- Springy guard under the two leaning tubes of a pool cleaner. It keeps ladders and steps out of the hollow between tubes and foot, and carries three rollers.
- Datum O on the middle line between the tubes; s along it, v across it, negative on the guarded side.
- Tubes: they reach to v = -40.5.
- Lower fixing: two 7 mm pegs at s = 42 and 57, seat at v = -54. Upper: the same at s = 527 and 540, seat at v = -52.2. The barbs are 8.2 mm across and sit 5.3 mm above the seat.
- A clip clasps the upper end, from s = 518: 18.6 mm wide inside, 5.1 deep.
- The guard has to stand out to v = -180 or beyond.
- Rollers: hollow balls, 22 mm inside, with a 13.8 mm hole through them; each comes as two halves, split along the hole, which are welded together round the guard; each must keep its place.
- Load: 20 N at the outermost roller, head on or sideways.
- Fitted by hand. Sun, chlorine. 50,000 a year.

It should give way and come back, so it is HDPE, moulded lying on its edge in its final curve. Bent from a flat strip it would carry stress all its life.

The section is 13 by 5 mm with rounded edges, which passes through the rollers' holes. The curve stands out to about v = -190. Inside each roller a round web, 21.4 mm across, centres the ball and keeps it from wandering.

The ends widen to 18 mm round the eyes, because a sideways push twists them there. At 20 N I estimate up to 22 MPa, against 25 at yield, so this is to be tested.

The eyes are 7.5 mm for pegs with 8.2 mm barbs. A 1.4 mm slit joins each pair, so they spring open when pressed on by hand. The clip then keeps the upper pair shut. A closed spare eye, 13 mm further in, lets the top end be cut back.

The part in CadQuery (millimetres):

```python
"""Bumper strap."""

import math

import cadquery as cq

wall = 2.5
draft, least_draft = 1, 0.6  # degrees, on outer walls; on ribs, seats and bores
perch_s = (34, 66)
perch_v = -54
body_pegs = (42, 57)
peg_hole = 7.5
eye_slit = 1.4
spare_eye = 7.6  # a closed eye, which has to stretch over the barb without a slit
head_top = 630
head_perch_v = -52.2
strap_trim = 13  # the strap's top end may be cut back so far, to its spare eye
head_pegs = (540 - strap_trim, 540)
strap_w, strap_t, strap_edge = 13, 5, 1.2
strap_low, strap_high = perch_v - strap_t / 2, head_perch_v - strap_t / 2
strap_path = [(perch_s[0], strap_low, 0), (91, strap_low, 22), (101, -93, 30), (133, -146, 60), (187, -183, 70), (285, -190, 180),
              (405, -143, 300), (493, strap_high, 40), (549, strap_high, 0)]
paddle_w, paddle_s, paddle_taper = 18, (80, 506), 14  # the ends are broad round the eyes, to bear the strap's twist
rollers = [(2, 21), (3, 30), (4, 42)]
roller_d = 26
roller_wall = 2
roller_play = 0.3


def mirrored(points):
    """Points on the +y side, followed by their images."""
    return [*points, *[(x, -y) for x, y in reversed(points) if y]]


def rounded_path(corners):
    """A wire through corners (x, y, corner radius)."""
    path = cq.Workplane("XY").moveTo(*corners[0][:2])
    for before, corner, after in zip(corners, corners[1:], corners[2:]):
        a, b, c = (cq.Vector(*p[:2]) for p in (before, corner, after))
        way_in, way_out = (b - a).normalized(), (c - b).normalized()
        reach = corner[2] * math.tan(way_in.getAngle(way_out) / 2)
        start, end = b - way_in * reach, b + way_out * reach
        path = path.lineTo(start.x, start.y).tangentArcPoint(end, relative=False)
    return path.lineTo(*corners[-1][:2]).wire().val()


def roller_place(leg, run):
    start, end = (cq.Vector(*corner[:2]) for corner in strap_path[leg:leg + 2])
    place = start + (end - start).normalized() * run
    return place.x, place.y


def strap_eyes():
    """The holes in both ends, each pair joined by a slit, and the spare eye; they widen toward the tubes."""
    eyes = (
        cq.Workplane("ZX", origin=(0, strap_high - strap_t / 2 - 0.2, 0))
        .moveTo(0, head_pegs[0] - strap_trim)
        .circle(spare_eye / 2)
        .extrude(6 * strap_t, taper=-least_draft)
    )
    for holes, v in ((body_pegs, strap_low), (head_pegs, strap_high)):
        plane = cq.Workplane("ZX", origin=(0, v - strap_t / 2 - 0.2, 0))
        for s in holes:
            eyes = eyes.union(plane.moveTo(0, s).circle(peg_hole / 2).extrude(6 * strap_t, taper=-least_draft))
        slit = (
            plane.moveTo(0, (holes[0] + holes[-1]) / 2)
            .rect(eye_slit, holes[-1] - holes[0])
            .extrude(6 * strap_t, taper=-least_draft)
        )
        eyes = eyes.union(slit)
    return eyes


broad, (low, high) = paddle_w / 2, paddle_s
bar = mirrored([(strap_t / 2, 0), (strap_t / 2 - 0.3, strap_w), (-strap_t / 2 + 0.3, strap_w), (-strap_t / 2, 0)])
strap = (
    cq.Workplane("YZ", origin=(*strap_path[0][:2], 0))
    .polyline(bar)
    .close()
    .sweep(rounded_path(strap_path), transition="transformed")
)

waist = [(low, broad), (low + paddle_taper, strap_w / 2), (high - paddle_taper, strap_w / 2), (high, broad)]
plan = (
    cq.Workplane("XZ")
    .polyline(mirrored([(0, broad), *waist, (head_top, broad)]))
    .close()
    .extrude(strap_path[-1][0])
    .edges("|Y")
    .edges("not(<X or >X)")
    .fillet(paddle_taper)
)
strap = (
    strap.intersect(plan)
    .faces()
    .filter(lambda face: 0.01 < abs(face.normalAt().z) < 0.1)
    .edges()
    .filter(lambda edge: abs(edge.Center().z) > strap_t)
    .fillet(strap_edge)
)

round_ends = (
    cq.Workplane("XZ")
    .moveTo((strap_path[0][0] + strap_path[-1][0]) / 2, 0)
    .slot2D(strap_path[-1][0] - strap_path[0][0] - 0.1, paddle_w + 1)
    .extrude(strap_path[-1][0])
)
strap = strap.intersect(round_ends)

# inside each roller, a round web centres it and keeps it in its place
webs = (
    cq.Workplane("XY")
    .pushPoints([roller_place(*roller) for roller in rollers])
    .circle(roller_d / 2 - roller_wall - roller_play)
    .extrude(wall / 2, both=True, taper=4 * draft)
)

result = strap.union(webs).cut(strap_eyes())
```
